- One of two equal gears at the elbow of a folding wafer arm. They make the forearm swing as far as the upper arm, but the other way.
- Carrier: an aluminium link, 13 mm thick. Its 10.985 mm bearing seat is open for the top 1 mm above the bearing. An M3 thread lies 10 mm from the pivot on the link's centre line, for an M3 x 8 button screw whose head is 5.7 mm wide and 1.65 mm high.
- Through the pivot passes a fixed sleeve, 6.8 mm diameter.
- Another link turns 6 mm above the carrier's face.
- Mate: PEEK, module 1, 32 teeth, 20°, centres 32 mm apart. With the arm folded, it has a tooth gap on the line of centres, 60° anticlockwise from the carrier's centre line, seen from above.
- Torque: half of the drive's 2 Nm, so 1 Nm.
- Play at the end of the 120 mm forearm: at most 0.25 mm in all.
- Vacuum, no lubricant on the teeth.
- 120 a year.

**Teeth.** Equal swing needs equal gears: module 1 with 32 teeth on 32 mm centres. They are thinned by 0.015 mm. With a mate cut alike, and both gears true to their pivots, the forearm's end has 0.03 x 120 / 16 = 0.23 mm of play.

**Material and process.** 303 stainless, turned and hobbed. Against PEEK it runs dry in vacuum, where two steel gears could seize.

**Angle.** The gear's single M3 screw fixes its position on the link, so the teeth are cut to suit that hole. One tooth lies 3.75° from it; five pitches of 11.25° further, another stands at 60°, in the mate's gap.

**Fit.** An 11 h5 spigot, 1 mm high, centres the gear in the open end of the bearing seat, where it is a light press fit. A loose one of 10.95 mm could sit 0.0175 mm off centre. That much away from the mate would add 2 x 0.0175 x tan 20° = 0.013 mm at the teeth, and the forearm's play would become 0.043 x 120 / 16 = 0.32 mm, 0.07 mm too much. The mate must be centred as closely: 0.0175 mm at its pivot would by itself bring the play to 0.32 mm. Its designer is asked for an 11 mm spigot too, a light press fit in its link's 10.985 mm seat. The 8 mm bore clears the fixed sleeve. At 5.5 mm thick, the gear leaves 0.5 mm under the upper link, and the screw's head is sunk.

**Strength.** 1 Nm gives 1000 / 16 = 63 N at the teeth and 100 N across the screw.

CAD program (build123d, mm):

```python
"""Lower elbow gear."""

from math import acos, cos, degrees, pi, radians, tan
from build123d import *

CLEAR = {3: 3.4, 4: 4.5, 5: 5.5, 6: 6.6, 8: 9}
LINK_GAP = 32
FOLDED = 120
ELBOW_GEAR_T = 5.5
GEAR_SCREW_R, GEAR_SCREW_SEAT = 10, 3
ARM_BACKLASH = 0.015  # modules, taken off the thickness of each gear's teeth
CUT = Mode.SUBTRACT
AXES = {"X": Vector(1, 0, 0), "Y": Vector(0, 1, 0), "Z": Vector(0, 0, 1)}


def across(axis, level):
    return {"X": Plane.YZ.offset(level), "Y": Plane.XZ.offset(-level), "Z": Plane.XY.offset(level)}[axis]


def outline(corners):
    """A sketch through corners (u, v) or (u, v, radius)."""
    with BuildSketch() as sketch:
        Polygon(*[c[:2] for c in corners], align=None)
        for radius in sorted({c[2] for c in corners if len(c) > 2 and c[2]}):
            spots = [Vector(c[:2]) for c in corners if c[2:] == (radius,)]
            fillet([v for v in sketch.vertices() if any((Vector(v) - s).length < 1e-4 for s in spots)], radius)
    return sketch.sketch


def prism(axis, shape, start, end, mode=Mode.ADD):
    sketch = outline(shape) if isinstance(shape, list) else shape
    extrude(across(axis, start) * sketch, amount=end - start, dir=AXES[axis], mode=mode)


def boss(axis, d, start, end, at=((0, 0),), mode=Mode.ADD):
    with Locations(*[across(axis, (start + end) / 2).location * Pos(u, v) for u, v in at]):
        Cylinder(d / 2, abs(end - start), mode=mode)


def bore(axis, d, start, end, at=((0, 0),)):
    boss(axis, d, start, end, at, CUT)


def gear_outline(module, teeth, phase=0, backlash=0.08):
    """Involute teeth, 20 degrees, thinned by backlash modules; phase 0 has a tooth on +x, 0.5 a gap."""
    pitch = module * teeth / 2
    base, root, tip = pitch * cos(radians(20)), pitch - 1.25 * module, pitch + module
    involute = lambda r: tan(acos(base / r)) - acos(base / r)
    half = lambda r: (pi / 2 - backlash) / teeth + involute(pitch) - involute(max(r, base))
    spot = lambda r, k, side: Vector(r, 0).rotate(Axis.Z, 360 * (k + phase) / teeth + side * degrees(half(r)))
    foot, edges = max(base, root), []
    for k in range(teeth):
        for side in (-1, 1):
            edges.append(Edge.make_three_point_arc(*(spot(r, k, side) for r in (foot, pitch, tip))))
            if foot > root:
                edges.append(Edge.make_line(spot(root, k, side), spot(foot, k, side)))
        edges += [Edge.make_line(spot(tip, k, -1), spot(tip, k, 1)), Edge.make_line(spot(root, k, 1), spot(root, k + 1, -1))]
    return Face(Wire.combine(edges)[0])


phase = (180 - FOLDED) * LINK_GAP / 360 % 1

with BuildPart() as part:
    prism("Z", gear_outline(1, LINK_GAP, phase, ARM_BACKLASH), 0, ELBOW_GEAR_T)
    boss("Z", 11, -1, 0)  # h5, a light press fit in the bearing seat
    bore("Z", 8, -1, 7)
    bore("Z", CLEAR[3], 0, 7, [(GEAR_SCREW_R, 0)])
    bore("Z", 6, GEAR_SCREW_SEAT, 7, [(GEAR_SCREW_R, 0)])

result = part.part
```
